A suspended welding gun hangs from a steel pipe hanger, and this part joins the hanger's top to a bought swivel eye bolt. The pipe is 26.9 mm across with a 4 mm wall; it arrives horizontally and ends square. The eye bolt stands upright, its axis 15 mm beyond the pipe's end, and its 24 mm hexagon seats 15 mm above the pipe's axis. Its stud is M12 with 21 mm of thread. The gun weighs 45 kg, and jerks double that to 880 N. We need 200 a year for use in workshop air.

The part turns a horizontal pipe into a vertical thread, and a plain block does that. I saw a 30 mm cube from square S355 bar, which welds readily to the pipe. A 30 mm face takes the 26.9 mm pipe with a narrow margin for the weld, and the eye bolt's hexagon, 27.7 mm over its corners, also fits on it.

The M12 thread goes right through, so the tap runs out freely and all 21 mm of the stud engages. The load stands 15 mm off the weld: 880 × 15 = 13 N m, or 9 MPa in the pipe's section of 1,445 mm³.

The block would seal the pipe's end, and hot air would then blow through the closing weld. A 3 mm hole from the middle of the pipe's face into the thread lets it out. The stud covers this hole later. I tap after welding, so heat and scale don't spoil the thread.

CAD program (CadQuery, mm):

```python
"""Hook block, drawn about the cube's middle and lying on its side: -X is up, where the eye bolt seats, and the pipe is welded to the -Y face."""

import cadquery as cq

HOOK_BLOCK = 30
VENT = 3
THREAD = 12  # M12, drawn at its full diameter

result = (
    cq.Workplane("XY")
    .box(HOOK_BLOCK, HOOK_BLOCK, HOOK_BLOCK)
    .faces("<Y").workplane(centerOption="CenterOfMass")
    .hole(VENT, HOOK_BLOCK / 2)  # vents the pipe as it is welded
    .faces("<X").workplane(centerOption="CenterOfMass")
    .hole(THREAD)
)
```
